- The removable surface that a large 3D printer prints on. When the print has cooled, the user lifts the sheet and bends it until the plastic lets go.
- It lies on a magnetic foil 1730 mm long and 1020 mm deep, glued to the heated plate. Five sheets side by side cover it, at a pitch of 346 mm.
- The foil holds it by magnetism alone. The user needs a way to get hold of it from the front.
- In front of the foil's edge 74 mm is free.
- The bed runs at up to 100 °C, and molten PLA, PETG or ABS lands on it at up to 280 °C. First layers must stick.
- It is bent by hand to a radius of about 100 mm, again and again, and must lie flat afterwards.
- Yearly need: 200.

It must be magnetic, and spring back flat after every bend. At 0.61 mm thick and a radius of 100 mm, the surface sees 206,000 x 0.61 / 200 = 630 MPa. Mild steel would stay bent; spring steel doesn't. Twice the thickness would double that stress and be much harder to bend by hand.

The sheet is 345 mm wide, which leaves 1 mm between neighbours. It is 1042 mm long on a 1020 mm foil. The extra 22 mm stands out over the front edge, where fingers can get under it and peel it off the magnet. Flush with the foil, it would offer nothing to hold. At 1.7 kg one person handles it easily.

A laser cuts the plain outline, with 3 mm corners so that none is sharp. Powder coat gives the first layer something to grip and keeps the steel from rusting. The powder must be polyetherimide (PEI), which stays hard to about 210 °C; the usual polyester softens below the bed's 100 °C, and the print would fuse to it. How well each plastic sticks and lets go is to be tested.

The model, in CadQuery:

```python
"""Print sheet."""

import cadquery as cq

BED_LONG = 1730
BED_WIDE = 1020
PRINT_SHEET = 0.61
SHEETS = 5
SHEET_GRIP = 22

result = (
    cq.Workplane("XY")
    .center(0, -SHEET_GRIP / 2)
    .rect(BED_LONG / SHEETS - 1, BED_WIDE + SHEET_GRIP)
    .extrude(PRINT_SHEET)
    .edges("|Z")
    .fillet(3)
)
```
